Where a hose-and-cable pack reaches a robot's gripper, something has to take its pull before it gets to the plugs. A bought clamp does the gripping, and this part holds the clamp out from the valve bracket. The bracket's outer face, a painted 5 mm steel sheet, is the datum. The arm stands on a strip of the sheet 25 mm wide, between its edge and a window on the clamp's side. The clamp's stud stands 125 mm from it and parallel to it. It is an M8, 12 mm long, with a 19 mm hexagon foot that needs a flat seat. The pack runs through the clamp 36 mm above that seat. The pack tugs with up to 100 N in any direction as the wrist turns. 800 pieces are made each year.

With one thread at one end and one edge to stand on, a flat arm is enough. I cut it by laser from 8 mm S235, then drill and tap it in a jig. It is welded to the bracket along its foot.

The worst tug is nearly square to the plate, where it is thinnest. It acts 125 mm from the foot and 40 mm from the plate's middle, so its lever is √(125² + 40²) = 131 mm. At the foot, 100 N × 131 mm bends a section 40 mm wide and 8 mm thick with 13,100 / 427 = 31 MPa. Toward the clamp the moment falls, so the arm tapers to 30 mm. That still leaves a seat wider than the clamp's hexagon, 22 mm over its corners.

The weld decides where on the strip the arm stands. With the window 1 mm away, a fillet would fit only behind the foot, and one with a 3 mm throat would bend at its root with 13,100 / 60 = 218 MPa at every hard tug. So the arm stands near the middle of the strip, and its clamp with it. That leaves 8 mm of sheet on the window's side and 9 mm behind the foot, room for a fillet with a 3 mm throat along both, and the two bear 13,100 / (8 × 3 × 40) = 14 MPa.

The 8 mm also gives the M8 thread about six turns. The stud is longer than that and comes out 4 mm at the back, where it is in nobody's way. The arm ends 15 mm beyond the thread, with its corners rounded to 8 mm so that they do not chafe the hose.

The model, in FreeCAD:

```python
"""Relief arm. Stands on the valve bracket; x runs from the clamp to its foot."""

import FreeCAD as App
import Part
from FreeCAD import Vector

JAW_THICK = 8
VALVE_Z = -260
RELIEF_AT = (-103, 210, -385)  # the foot of the clamp that takes the tool cable's pull; 8 from the bracket's window, so that the arm is welded on both sides
CLIP_SIZE = {"Relief clip": (28, 36, 8)}

foot = VALVE_Z - RELIEF_AT[2]
corners = [Vector(-15, -15, 0), Vector(foot, -20, 0), Vector(foot, 20, 0), Vector(-15, 15, 0)]
arm = Part.Face(Part.makePolygon(corners + corners[:1])).extrude(Vector(0, 0, JAW_THICK))

# round the two upright edges at the clamp
clamp_edges = [e for e in arm.Edges if e.BoundBox.ZLength > JAW_THICK / 2 and e.CenterOfMass.x < 0]
arm = arm.makeFillet(8, clamp_edges)

# tapped hole for the cable clip, at the thread's full diameter
cable_clip = Part.makeCylinder(CLIP_SIZE["Relief clip"][2] / 2, JAW_THICK + 3, Vector(0, 0, JAW_THICK), Vector(0, 0, -1))
arm = arm.cut(cable_clip)

result = arm
Part.show(result)
```
